Two hip drives and the fuse box of a robot stick out behind its pelvis plate. A cover has to keep hands and dust off them and give the back a smooth, rounded end.

Datum: the plate's rear face, midway between the drives' axes.
- The plate is 15 mm thick, with round ends of 66 mm radius about the axes at x = ±95 mm.
- The drives are 126 mm in diameter and stand out 75 mm. Cables behind them reach 99 mm.
- Between the drives, electrical units fill x = ±30 mm, up to 48 mm deep.
- The torso's hem swings down to 72 mm above the axes.
- The cover comes off from behind for service, with the legs and torso in place.

It carries no load but a push by hand. 50 are needed a year.

At 50 a year a mould doesn't pay, so the cover is printed in PA12, as a deep tray with a 1.6 mm wall.

Its outline follows the plate at a radius of 70 mm. That leaves 2.4 mm round the plate and 2 mm under the torso's hem. It laps 9 mm over the plate's edge, so no gap shows. The rear wall stands 105 mm behind the plate, clear of the cables, and its edge is rounded to 34 mm.

Four M4 screws hold it to the plate at x = ±42 and 58 mm above and below the axes. There they pass between the drives and the electrical units. Each screw lies at the bottom of a long 11 mm tube on a 3 mm floor, and an 8.5 mm hole in the rear wall lets the driver in. The tubes run into that wall and close round the holes. If they ended flat in front of its rounded edge, dust would pass from the holes into the tray through a gap of 4 to 15 mm. Near the plate, a 2 mm web ties each tube to the top or bottom of the tray.

The 2.4 mm round the plate would let dust in too. So a soft foam strip, 8 mm wide and 3 mm thick, is glued inside the rim where it laps the plate, which squeezes it to 2.4 mm.

The part in CadQuery (millimetres):

```python
"""Pelvis rear cover, in the robot's frame: y points backward, z up, and the brief's datum lies at (0, 96, 780)."""

import cadquery as cq

HIP_ROLL = (95, 80, 780)  # output face of the hip roll module
THIN_WALL = 1.6
CLEAR = {4: 4.5}
COUNTERBORE = {4: 8.1}
LEG_NOSE_L = 16
LEG_BACK = -91.1  # the module runs back from its output face
COVER_FLOOR = 3  # under a cover's screw head
POST_D = {4: 11}

LEG_RING = 66
LEG_PLATE = 15
PELVIS_BACK = HIP_ROLL[1] + LEG_NOSE_L
PELVIS_FRONT = PELVIS_BACK - LEG_PLATE
PELVIS_REAR_SCREWS = [(z, x) for x in (42, -42) for z in (722, 838)]  # (z, x)

x, _, z = HIP_ROLL
front, back, r = PELVIS_FRONT + 6, PELVIS_BACK - LEG_NOSE_L - LEG_BACK + 30, LEG_RING + 4

body = (
    cq.Workplane("ZX", origin=(0, front, z))
    .slot2D(2 * (x + r), 2 * r, 90)
    .extrude(back - front)
    .faces(">Y").edges().fillet(34)
)
limit = body.translate((0, -THIN_WALL / 2, 0))  # the tubes end inside the rear wall

posts = (
    cq.Workplane("ZX", origin=(0, PELVIS_BACK, 0))
    .pushPoints(PELVIS_REAR_SCREWS)
    .circle(POST_D[4] / 2)
    .extrude(back - PELVIS_BACK)
    .intersect(limit)
)
ribs = (
    cq.Workplane("ZX", origin=(0, PELVIS_BACK + 4, z))
    .rarray(2 * (r - 5), 2 * 42, 2, 2)
    .rect(8, 2)
    .extrude(50)
)

cover = (
    body.faces("<Y").shell(-THIN_WALL)  # a foam strip, 8 x 3, is glued inside the open rim
    .union(posts)
    .union(ribs)
    .copyWorkplane(cq.Workplane("ZX", origin=(0, back, 0)))
    .pushPoints(PELVIS_REAR_SCREWS)
    .cboreHole(CLEAR[4], COUNTERBORE[4] + 0.4, back - PELVIS_BACK - COVER_FLOOR)
)

result = cover
```
